One side of the frame of a small indoor tracked robot meets the other side at y = 0 (x from mid-length, z from the floor, mm). Axles at x = ±60, z = 26.5 run in pairs of 6 mm bushes, flanged at y = 32.7 and 42; the track pulls each with 22 N at y = 56.25. Wheels of 50 mm turn outside y = 45. At the rear of both sides are a motor (face y = 26, axis 22.5 from mid-length at z = 26.5, nose 6.5, can 24.2 high, 18.3 wide and 30.5 long, M2 threads 16 apart) and 2.5 mm gear pins, their tails knurled to 2.43, at (−49.6, 38.5) and (−37.7, 28.1), standing on faces at y = 29 and 24. A 161 × 17 × 32.6 battery holder lies along y = 0. A deck, 0.5 kg with the cells, takes M2 screws at (±83.25, y = 36). A cover with four hooks closes the motor's bay. Yearly need: 40,000.

Nearly every interface lies along the axles, so I mould the part in ABS and draw the mould that way. Two slides, from above and below, form the deck holes and the slots for the cover's hooks.

Both ends get the same motor seat and bosses. Turned half round, the piece is then also the opposite side, and one mould makes all 40,000. At the seam, a peg and a pilot hole at one end meet a socket and a screw hole at the other.

The side and end walls are 2 mm. The motor's bay is a pod that stands out between the wheels to y = 66.5. Its ends are hollowed to a 25.7 mm radius, 0.7 mm clear of the wheels. A 6.55 mm hole locates the motor's nose and so sets the first gear mesh.

One 5.97 mm bore, reamed right through, holds both bushes of an axle in line. Webs 1.5 mm thick tie the axle and pin bosses together, so that the track's pull spreads the gears less.

A rib and a beam keep each of the deck's nuts from turning. They leave 4.17 mm at the hole, which takes an M2 nut's 4 mm flats but stops its corners, and these may be only 4.32 mm across. With the rib 0.3 mm farther from the hole, the gap would be 4.47 mm and such a nut could turn.

The part in build123d (millimetres):

```python
"""Tub half. One moulding is both halves: either end takes the gears, and a peg and a screw meet their sockets.

It is built with Y up from the floor and Z outward from the seam; X runs forward on the right half and backward on the left.
Sizes named *_Y are still distances from the seam, and *_Z heights above the floor.
"""

from functools import cache
from math import cos, radians, sin, tan
from build123d import *

DRAFT = 0.5
SLOPE = tan(radians(DRAFT))
LEAD_IN = 0.3
HANGING = (Align.CENTER, Align.MAX)


def polar(start, length, angle):
    return start[0] + length * cos(radians(angle)), start[1] + length * sin(radians(angle))


WHEELBASE = 120
AXLE_X, AXLE_Z = WHEELBASE / 2, 26.5
TUB_L, TUB_Y, WALL = 180, 42, 2
INSIDE_Y = TUB_Y - WALL
RIM_Z, CHIN_Z, CHIN_ANGLE = 59, 21.5, 35
BELLY_Z, BELLY_ARCH, ARCH_X, ARCH_R = 9.5, 3.6, 40, 80  # the belly is arched like the pods
CORNER_R = 0.8
LEDGE_W, LEDGE_T = 5, 2.3
GUSSET_X, GUSSET_Y = 73.5, 24
DECK_X, DECK_Y, DECK_D = 83.25, 36, 2.2  # the buyer's deck goes on with M2 screws and nuts
NUT_RIB_X, BEAM_H = 80.3, 4  # a rib under each gusset keeps the nut from turning: 4.17 is left between rib and beam
BEAM_X = 85.4  # under each ledge a beam takes the peg and its socket
SIDE_HOLE_X, SIDE_HOLE_Z, SIDE_HOLE_D = 84, 49.5, 3
RIB_X, RIB_T, RIB_FOOT_T, RIB_FOOT_H = 32, 2.2, 2.8, 3.5
SHELF_Z, SHELF_X, SHELF_Y = 44.2, 64.5, 11.5
PARTITION_X, PARTITION_T, PARTITION_FOOT_Z, CHANNEL_Y = 75, 2.3, 31, 8.8
STOP_X, STOP_Z = 81.7, 22.5  # a low rib across each chin stops the holder, 0.5 from its end plate
BAY_X, FIN_T, FIN_Y = 11.6, 2.4, 11.2
HOUSING_X = 40.6
SEAT_Y = 24  # inner face of the motor seats
LINTEL_Z, SILL_Z = 41.5, 16.8
NOTCHES, NOTCH_H = ((-4.3, 2.6), (0, 1.2), (4.3, 2.6)), 1.6  # place and width
RAIL_X, RAIL_W, RAIL_Z, RAIL_END_Y = 3, 2.2, 17, 62  # two low rails on the floor of each pod
WALL_PAD_AT, SEAT_PAD_AT, PAD_D, PAD_DEEP = (61.5, 44.3), (18.2, 41), 4, 0.2  # where the ejector pins bear
PEG_X, PEG_Z, PEG_W, PEG_T, PEG_L, PEG_PLAY = 87.8, 57.2, 2, 1.4, 6, 0.2
PORT_Y, PORT_W, PORT_L = 5, 1.1, 3  # cement is run into the peg's socket here
TIE_X, TIE_Z, TIE_D = 48, 13.8, 7.6  # screw tubes across the floor; screw and driver pass a wheel's window
TIE_WELL_D, TIE_CLEAR_D, TIE_PILOT_D = 5.3, 2.5, 1.8
TIE_SEAT_Y = 3
TIE_PILOT_Y = 8.5
POD_Y, POD_WALL, POD_CORNER, POD_ROUND = 66.5, 1.5, 1.5, 0.5
POD_TOP_Z, POD_FOOT_Z, POD_END_R = 46, 10.5, 25.7
POD_WAIST = AXLE_X - POD_END_R
LIP_PLAY = 0.2
HOOK_W = 6
HOOK_L = 12
TOP_HOOK_X = 24
FOOT_HOOK_X = 11
BARB_H = 0.8
BARB_L = 2.4
CATCH_PLAY = 0.1
SLOT_PLAY = 0.5
CATCH_ANGLE = 40  # from the hook's arm: the four let go at about 25 N
PRY_W, PRY_DEEP = 8, 1.2  # a notch for a blade, in the underside of the pod's rim
OUTPUT_STAGE, MIDDLE_STAGE, MOTOR_STAGE = 15.85, 15.8, 15.3  # centre distances, 0.06 to 0.11 wide of the tight mesh of unthinned teeth: nylon swells by 0.7 %
TO_SENSING, TO_FIRST, TO_MOTOR = 131, 221, 186  # direction from each shaft to the next
AXLE_AT = (AXLE_X, AXLE_Z)
SENSING_AT = polar(AXLE_AT, OUTPUT_STAGE, TO_SENSING)
FIRST_AT = polar(SENSING_AT, MIDDLE_STAGE, TO_FIRST)
MOTOR_AT = polar(FIRST_AT, MOTOR_STAGE, TO_MOTOR)
PIN_D, PIN_PRESS, PIN_GRIP, PIN_DEPTH = 2.5, 0.03, 3, 11  # a pin bottoms in its boss, whose mouth grips its full section
PIN_SEAT_D = 2.2
PIN_BOSS_D, SENSING_BOSS_Y, BRIDGE_W = 6.8, 29, 3
AXLE_BOSS_D, AXLE_BOSS_Y = 11.6, 32.7
BRACE_OUT, BRACE_ROOT_T, BRACE_TIP_T = 3, 1.5, 1.2
WEB_T, WEB_BACK = 1.5, 0.5  # webs tie the bosses together, so that track and teeth spread the gears' centres less
BUSH_SEAT_D = 5.97  # reamed through for both bushes, whose r7 makes it 0.03 to 0.06 tight
MOTOR_Y = SEAT_Y + WALL
NOSE_HOLE_D = 6.55
MOTOR_SCREW_R = 8
MOTOR_SCREW_HOLE_D = 2.4


def mirrored(*places):
    """Each place at the front and at the rear."""
    return [(end * x, z) for x, z in places for end in (1, -1)]


def level(y):
    """The sketch plane at that distance from the seam."""
    return Plane.XY.offset(y)


def tapered(sketch, start, end, angle=DRAFT):
    """The sketch extruded from one level to another, with draft: it narrows on the way."""
    prisms = []
    for outline in sketch.faces():
        with BuildPart() as prism:
            extrude(level(start) * outline, end - start, dir=(0, 0, 1))
            walls = [face for face in prism.faces() if abs(face.normal_at().Z) < 0.5]
            draft(walls, Plane((0, 0, start), z_dir=(0, 0, end - start)), angle)
        prisms.append(prism.solid())
    return Part(prisms)


def turned(*points):
    """A round part from its half section."""
    with BuildPart() as part:
        with BuildSketch(Plane.XZ):
            Polygon(*points, align=None)
        revolve(axis=Axis.Z)
    return part.part


def seat(diameter, depth):
    """A bore from Z = 0 with a lead-in."""
    r = diameter / 2
    return turned((0, 0), (r + LEAD_IN, 0), (r, LEAD_IN), (r, depth), (0, depth))


def knurl_seat(guide_d, guide_l, seat_d, depth):
    """A blind bore from Z = 0: a lead-in, a guide for the shank, a step, the knurl's straight seat and a flat floor to stop on."""
    guide, grip, step = guide_d / 2, seat_d / 2, guide_l + LEAD_IN
    return turned((0, 0), (guide + LEAD_IN, 0), (guide + guide_l * SLOPE, LEAD_IN), (guide, step), (grip, step + LEAD_IN), (grip, depth), (0, depth))


def tub_outline(inset, top):
    """The tub from the side: upright ends, sloping chins and an arched belly."""
    end, floor = TUB_L / 2 - inset, BELLY_Z + inset
    chin = CHIN_Z + inset * tan(radians(45 - CHIN_ANGLE / 2))
    heel = end - (chin - floor) / tan(radians(CHIN_ANGLE))
    half = [(ARCH_X, floor), (heel, floor), (end, chin), (end, top)]
    with BuildSketch() as outline:
        Polygon((0, floor + BELLY_ARCH), *half, *[(-x, z) for x, z in reversed(half)], align=None)
        fillet(outline.vertices().filter_by_position(Axis.X, -1, 1), ARCH_R - inset)
        fillet([v for v in outline.vertices() if abs(v.X) > AXLE_X and (inset or v.Y < top - 1)], CORNER_R)
    return outline.sketch


def pod_shape(top, foot, arch, waist, end_r, corner):
    """A flat top, an arched foot and two hollow ends."""
    reach = 1.25 * ARCH_X
    heel = foot + arch * (1 - reach / ARCH_X)
    with BuildSketch() as outline:
        Polygon((0, foot + arch), (reach, heel), (reach, top), (-reach, top), (-reach, heel), align=None)
        with Locations(mirrored((waist + end_r, AXLE_Z))):
            Circle(end_r, mode=Mode.SUBTRACT)
        fillet(outline.vertices().filter_by_position(Axis.X, -1, 1), ARCH_R)
        fillet([v for v in outline.vertices() if abs(v.X) > waist and abs(v.Y - AXLE_Z) > 1], corner)
    return outline.sketch


def pod_outline(inset=0.0, corner=POD_CORNER):
    return pod_shape(POD_TOP_Z - inset, POD_FOOT_Z + inset, BELLY_ARCH, POD_WAIST - inset, POD_END_R + inset, corner)


POD_TAPER = (POD_Y - TUB_Y) * SLOPE
MOUTH = POD_TAPER + POD_WALL  # inset of the pod's mouth
TOP_HOOK_Z = POD_TOP_Z - MOUTH - LIP_PLAY
FOOT_HOOK_Z = POD_FOOT_Z + MOUTH + LIP_PLAY + BELLY_ARCH * (1 - FOOT_HOOK_X / ARCH_X)


@cache
def tub_hull():
    """The outside of a tub half with its pod, solid."""
    with BuildPart() as hull:
        add(tapered(tub_outline(0, RIM_Z), 0, TUB_Y))
        add(tapered(pod_outline(), TUB_Y, POD_Y))
        fillet(hull.faces().sort_by(Axis.Z)[-1].edges(), POD_ROUND)
    return hull.part


def braced_boss(diameter, end_y):
    """A boss on the inside of the side wall, with four tapering braces."""
    with BuildPart() as boss:
        with BuildSketch(level(INSIDE_Y)):
            Circle(diameter / 2)
        extrude(amount=end_y - INSIDE_Y, taper=DRAFT)
        for turn in (0, 90):
            with BuildSketch(level(INSIDE_Y)):
                Rectangle(diameter + 2 * BRACE_OUT, BRACE_ROOT_T, rotation=turn)
            with BuildSketch(level(end_y + LEAD_IN)):
                Rectangle(diameter - 1, BRACE_TIP_T, rotation=turn)
            loft(ruled=True)
    return boss.part


def ribs(x, width, top, height, end_y):
    """An upright rib at the front and one at the rear, from the side wall to end_y."""
    with BuildSketch() as plates:
        with Locations(mirrored((x, top))):
            Rectangle(width, height, align=HANGING)
    return tapered(plates.sketch, INSIDE_Y, end_y)


def webs(start, end, boss_y):
    """A web between two places, at the front and at the rear, from the side wall to just short of boss_y."""
    with BuildSketch() as plates:
        for one, other in zip(mirrored(start), mirrored(end)):
            SlotCenterPoint((Vector(one) + Vector(other)) / 2, other, WEB_T)
    return tapered(plates.sketch, INSIDE_Y, boss_y + WEB_BACK)


@cache
def tub_room():
    """The room inside a tub half, open to the seam and the top, less all that stands in it."""
    lip_x, above = TUB_L / 2 - LEDGE_W, RIM_Z + 2 * BEAM_H
    with BuildPart() as room:
        add(tapered(tub_outline(WALL, RIM_Z - LEDGE_T), 0, INSIDE_Y))

        # Under the rim a rib and a beam flank each deck hole
        add(ribs(NUT_RIB_X, WALL, RIM_Z, BEAM_H, GUSSET_Y), mode=Mode.SUBTRACT)
        add(ribs(BEAM_X + LEDGE_W / 2, LEDGE_W, RIM_Z, BEAM_H, 0), mode=Mode.SUBTRACT)

        # The top opening leaves a ledge on each end wall and a gusset in each corner
        with BuildSketch(Plane.XZ.offset(-RIM_Z)):
            half = [(lip_x, 0), (lip_x - GUSSET_Y * SLOPE, GUSSET_Y), (GUSSET_X, INSIDE_Y)]
            Polygon(*half, *[(-x, y) for x, y in reversed(half)], align=None)
        extrude(amount=BEAM_H + 1, both=True)

        # Motor housings, with the centre bay between them; their ends follow the wheels
        with BuildSketch(mode=Mode.PRIVATE) as housings:
            with Locations(mirrored(((BAY_X + TIE_X) / 2, SHELF_Z))):
                Rectangle(TIE_X - BAY_X, SHELF_Z - BELLY_Z, align=HANGING)
            with Locations(mirrored(AXLE_AT)):
                Circle(POD_END_R, mode=Mode.SUBTRACT)
            with Locations(mirrored((HOUSING_X + TIE_X / 2, SHELF_Z))):
                Rectangle(TIE_X, SHELF_Z, mode=Mode.SUBTRACT)
            with Locations((0, SILL_Z)):  # the pod's floor runs on to a sill
                Rectangle(2 * BAY_X, SILL_Z - BELLY_Z, align=HANGING)
        add(tapered(housings.sketch, INSIDE_Y, SEAT_Y), mode=Mode.SUBTRACT)

        # Fins, partitions, shelves, the holder's stops and ribs: middle, width, top, height and where each ends
        for sizes in (
            (BAY_X + FIN_T / 2, FIN_T, SHELF_Z, SHELF_Z - BELLY_Z, FIN_Y),
            (PARTITION_X, PARTITION_T, SHELF_Z, SHELF_Z - BELLY_Z, CHANNEL_Y),
            (PARTITION_X, RIB_FOOT_T, PARTITION_FOOT_Z, PARTITION_FOOT_Z - BELLY_Z, CHANNEL_Y),
            ((SHELF_X + PARTITION_X) / 2, PARTITION_X - SHELF_X, SHELF_Z, PARTITION_T, SHELF_Y),
            (STOP_X, WALL, STOP_Z, STOP_Z - BELLY_Z, 0),
            (RIB_X, RIB_T, above, above - SHELF_Z + 1, SEAT_Y),
            (RIB_X, RIB_FOOT_T, SHELF_Z + RIB_FOOT_H, RIB_FOOT_H + 1, SEAT_Y),
        ):
            add(ribs(*sizes), mode=Mode.SUBTRACT)

        # Screw tubes
        with BuildSketch(mode=Mode.PRIVATE) as tubes:
            with Locations(mirrored((TIE_X, BELLY_Z))):
                SlotCenterToCenter(2 * (TIE_Z - BELLY_Z), TIE_D, rotation=90)
        add(tapered(tubes.sketch, INSIDE_Y, 0), mode=Mode.SUBTRACT)

        # Bosses for the axle and the two gear pins; the lower pin's boss is bridged to the motor housing
        for place in mirrored(AXLE_AT):
            add(Pos(place) * braced_boss(AXLE_BOSS_D, AXLE_BOSS_Y), mode=Mode.SUBTRACT)
        for place in mirrored(SENSING_AT):
            add(Pos(place) * braced_boss(PIN_BOSS_D, SENSING_BOSS_Y), mode=Mode.SUBTRACT)
        with BuildSketch(mode=Mode.PRIVATE) as bosses:
            with Locations(mirrored(FIRST_AT)):
                Circle(PIN_BOSS_D / 2)
            with Locations(mirrored((POD_WAIST + WALL / 4, FIRST_AT[1]))):
                Rectangle(WALL, BRIDGE_W)
        add(tapered(bosses.sketch, INSIDE_Y, SEAT_Y), mode=Mode.SUBTRACT)

        # Webs run from the partition over the axle's boss to the two pins' bosses
        add(webs((PARTITION_X, AXLE_Z), AXLE_AT, AXLE_BOSS_Y), mode=Mode.SUBTRACT)
        add(webs(AXLE_AT, SENSING_AT, AXLE_BOSS_Y), mode=Mode.SUBTRACT)
        add(webs(SENSING_AT, FIRST_AT, SENSING_BOSS_Y), mode=Mode.SUBTRACT)
    return room.part


@cache
def tub_pockets():
    """All that opens to the outside of a tub half: the pod's room, the pry notch, the nose holes, the screw wells and the side holes."""
    with BuildPart() as pockets:
        add(tapered(pod_outline(MOUTH, POD_CORNER / 2), POD_Y, MOTOR_Y))

        # Inside the side wall the room is lower, under a notched lintel
        with BuildSketch(mode=Mode.PRIVATE) as lintel:
            with Locations((0, LINTEL_Z)):
                Rectangle(WHEELBASE, RIM_Z - LINTEL_Z, align=(Align.CENTER, Align.MIN))
        add(tapered(lintel.sketch, MOTOR_Y, TUB_Y), mode=Mode.SUBTRACT)
        with BuildSketch(level(INSIDE_Y)):
            for x, width in NOTCHES:
                with Locations((x, LINTEL_Z)):
                    Rectangle(width, 2 * NOTCH_H)
        extrude(amount=WALL)

        with BuildSketch(mode=Mode.PRIVATE) as rails:
            with Locations(mirrored((RAIL_X, RAIL_Z))):
                Rectangle(RAIL_W, RAIL_Z - BELLY_Z, align=HANGING)
        add(tapered(rails.sketch, MOTOR_Y, RAIL_END_Y), mode=Mode.SUBTRACT)

        with BuildSketch(level(POD_Y)):
            with Locations((0, POD_FOOT_Z + BELLY_ARCH)):
                Rectangle(PRY_W, 2 * WALL)
        extrude(amount=-PRY_DEEP)

        with Locations([Location((x, z, MOTOR_Y), (180, 0, 0)) for x, z in mirrored(MOTOR_AT)]):
            add(seat(NOSE_HOLE_D, WALL))

        for x, floor_y in ((TIE_X, TIE_SEAT_Y), (-TIE_X, TIE_PILOT_Y)):
            with BuildSketch(level(TUB_Y)):
                with Locations((x, TIE_Z)):
                    Circle(TIE_WELL_D / 2)
            extrude(amount=floor_y - TUB_Y, taper=DRAFT)
        with BuildSketch(level(INSIDE_Y)):
            with Locations(mirrored((SIDE_HOLE_X, SIDE_HOLE_Z))):
                Circle(SIDE_HOLE_D / 2)
        extrude(amount=WALL)

        # The lower pins' long bosses are cored out behind the wheels' rims
        with BuildSketch(level(TUB_Y)):
            with Locations(mirrored(FIRST_AT)):
                Circle(PIN_D / 2)
        extrude(amount=SEAT_Y + PIN_DEPTH + WALL - TUB_Y, taper=DRAFT)

        # Mouths of the outer bushes' seats
        with Locations([Location((x, z, TUB_Y), (180, 0, 0)) for x, z in mirrored(AXLE_AT)]):
            add(seat(BUSH_SEAT_D, WALL))
    return pockets.part


def tub_top_holes(above):
    """The two deck holes and the cement port, from their floors to that far above the rim."""
    with BuildPart() as holes:
        with BuildSketch(Plane.XZ.offset(-RIM_Z - above)):
            with Locations(mirrored((DECK_X, DECK_Y))):
                Circle(DECK_D / 2)
        extrude(amount=above + LEDGE_T + 1)
        with BuildSketch(Plane.XZ.offset(-RIM_Z - above)):
            with Locations((PEG_X, PORT_Y)):
                Rectangle(PORT_W, PORT_L)
        extrude(amount=above + RIM_Z - PEG_Z - PEG_T / 2 + PEG_PLAY)
    return holes.part


def hook_slots(x, z, reach):
    """The pair of slots for the hooks at (x, z), from there through the pod's wall: reach is up, or down if negative."""
    ramp = (BARB_H - LIP_PLAY) / tan(radians(CATCH_ANGLE)) + CATCH_PLAY
    with BuildPart() as slots:
        with BuildSketch(level(POD_Y - HOOK_L + ramp)):
            with Locations(mirrored((x, z + reach / 2))):
                Rectangle(HOOK_W + 2 * SLOT_PLAY, abs(reach))
        extrude(amount=-ramp - BARB_L - SLOT_PLAY)
    return slots.part


with BuildPart() as half:
    add(tub_hull())
    add(tub_room(), mode=Mode.SUBTRACT)
    add(tub_pockets(), mode=Mode.SUBTRACT)
    add(tub_top_holes(1), mode=Mode.SUBTRACT)
    add(hook_slots(TOP_HOOK_X, TOP_HOOK_Z - 1, 2 * WALL), mode=Mode.SUBTRACT)
    add(hook_slots(FOOT_HOOK_X, FOOT_HOOK_Z + 1, -2 * WALL), mode=Mode.SUBTRACT)

    # One bore takes both bushes of an axle
    with Locations([(x, z, AXLE_BOSS_Y) for x, z in mirrored(AXLE_AT)]):
        add(seat(BUSH_SEAT_D, TUB_Y - AXLE_BOSS_Y), mode=Mode.SUBTRACT)

    # Seats of the gear pins
    for place, boss_y in ((SENSING_AT, SENSING_BOSS_Y), (FIRST_AT, SEAT_Y)):
        with Locations([(x, z, boss_y) for x, z in mirrored(place)]):
            add(knurl_seat(PIN_D - PIN_PRESS, PIN_GRIP, PIN_SEAT_D, PIN_DEPTH), mode=Mode.SUBTRACT)

    # Two screw holes in each motor seat
    with BuildSketch(level(SEAT_Y)):
        with Locations(mirrored(MOTOR_AT)):
            with GridLocations(0, 2 * MOTOR_SCREW_R, 1, 2):
                Circle(MOTOR_SCREW_HOLE_D / 2)
    extrude(amount=WALL, mode=Mode.SUBTRACT)

    # Ejector pads
    for place, face_y in ((WALL_PAD_AT, INSIDE_Y), (SEAT_PAD_AT, SEAT_Y)):
        with BuildSketch(level(face_y)):
            with Locations(mirrored(place)):
                Circle(PAD_D / 2)
        extrude(amount=PAD_DEEP, mode=Mode.SUBTRACT)

    # The seam: a screw passes at one end and bites at the other; so do peg and socket
    for x, diameter, depth in ((TIE_X, TIE_CLEAR_D, TIE_SEAT_Y), (-TIE_X, TIE_PILOT_D, TIE_PILOT_Y)):
        with BuildSketch():
            with Locations((x, TIE_Z)):
                Circle(diameter / 2)
        extrude(amount=depth, taper=DRAFT, mode=Mode.SUBTRACT)
    with BuildSketch():
        with Locations((-PEG_X, PEG_Z)):
            Rectangle(PEG_W, PEG_T)
    extrude(amount=-PEG_L, taper=DRAFT)
    with BuildSketch():
        with Locations((PEG_X, PEG_Z)):
            Rectangle(PEG_W + PEG_PLAY, PEG_T + PEG_PLAY)
    extrude(amount=PEG_L + 1, taper=DRAFT, mode=Mode.SUBTRACT)

result = half.part
```
